Design the plate that joins a NEMA 23 stepper to the rear face of an aluminium rail and also stops the carriage; 200 a year, indoors. Measure from the motor axis, with x towards the rail. The motor has a 38.1 mm pilot and M5 screws on a 47.14 mm square. The rail begins at x = 31.5. It takes M5 screws at x = 41.5 and 56.5, both level with the axis and 20 mm below it, and 4 mm dowels at x = 39.5 and 61.5, 10 mm below. The carriage must stop at x = 67.5, striking 12.5 to 15.5 mm above the axis. A cover leaves 30.5 mm free above, below and behind the axis; its two keys, 6 mm wide at x = −11.5, reach in to 26.5 mm above and below. The belt pulls the shaft towards the rail with up to 147 N, 10 mm in front of the rail's rear face.

Everything here lies in one plane, so a flat plate will do: 6061-T6, 3 mm thick, laser-cut to 96 x 57 mm and anodised black. It stays 2 mm inside the cover all round, and its end edge at x = 67.5 is the carriage's stop.

The belt pulls 11.5 mm in front of the plate's middle, a moment of 147 × 11.5 = 1690 N mm. Beyond the motor's flange, the weakest section crosses four screw slots and a dowel hole, where 31 mm of height remains: 1690 / 46.5 = 36 MPa, low for this alloy.

The pilot hole is 38.4 mm and centres the motor; its screw holes are 5.5 mm. The rail screws pass through the lower two of the four slots, each 26 mm long, because they only clamp. Position comes from the dowels, pressed into 3.97 mm holes. A laser edge is too rough for that fit, so these are reamed and given a small lead-in. Notches 7 mm wide and 2.5 mm deep give the cover's keys 0.5 mm of play.

CAD program (CadQuery, mm):

```python
"""Motor plate."""

import cadquery as cq

RAIL_LENGTH = 500
RAIL_H = 80
CELL = 20
SLOT_Z = [CELL / 2 + CELL * k for k in range(RAIL_H // CELL)]
AXIS_Z = SLOT_Z[-1]  # the motor's axis is level with the rail's top side slot
M5_CLEAR = 5.5
LEAD_IN = 0.3
GRID = 10
MOTOR_X = -31.5
BOLT_SQUARE = 47.14
PILOT_D = 38.1
END_PLATE_T, END_PLATE_R = 3, 3
MOTOR_PLATE_H, MOTOR_PLATE_LAP = 57, 36
MOTOR_SLOT_ROWS, MOTOR_SLOT_X, MOTOR_SLOT_L = (2, 1, 0, -2), 17.5, 26
PILOT_HOLE = PILOT_D + 0.3
DOWEL_D = 4
DOWEL_SEAT = DOWEL_D - 0.03
DOWEL_Z, DOWELS_FROM_END = AXIS_Z - CELL / 2, (8, 30)
DOWELS_X = [*DOWELS_FROM_END, *[RAIL_LENGTH - x for x in DOWELS_FROM_END]]
MOTOR_DOWELS = [(x - MOTOR_X, DOWEL_Z - AXIS_Z) for x in DOWELS_X[:2]]
KEY_W, NOTCH_DEPTH, KEY_PLAY = 6, 2.5, 0.5  # the cover is keyed into two notches of the plate
MOTOR_KEY_X = 43


def motor_plate_blank():
    """The origin is on the motor's axis."""
    length = MOTOR_PLATE_H / 2 - MOTOR_X + MOTOR_PLATE_LAP
    notch_x = -MOTOR_KEY_X - MOTOR_X
    return (
        cq.Workplane("XY")
        .box(length, MOTOR_PLATE_H, END_PLATE_T, centered=(False, True, False))
        .translate((-MOTOR_PLATE_H / 2, 0, 0))
        .edges("|Z")
        .fillet(END_PLATE_R)
        .faces(">Z")
        .workplane(origin=(0, 0, 0))
        .hole(PILOT_HOLE)
        .rarray(BOLT_SQUARE, BOLT_SQUARE, 2, 2)
        .hole(M5_CLEAR)
        .pushPoints([(MOTOR_SLOT_X - MOTOR_X, GRID * row) for row in MOTOR_SLOT_ROWS])
        .slot2D(MOTOR_SLOT_L, M5_CLEAR)
        .cutThruAll()
        .pushPoints([(notch_x, -MOTOR_PLATE_H / 2), (notch_x, MOTOR_PLATE_H / 2)])
        .rect(KEY_W + 2 * KEY_PLAY, 2 * NOTCH_DEPTH)
        .cutThruAll()
    )


result = (
    motor_plate_blank()
    .faces(">Z")
    .workplane(origin=(0, 0, 0))
    .pushPoints(MOTOR_DOWELS)
    .cskHole(DOWEL_SEAT, DOWEL_SEAT + 2 * LEAD_IN, 90)
)
```
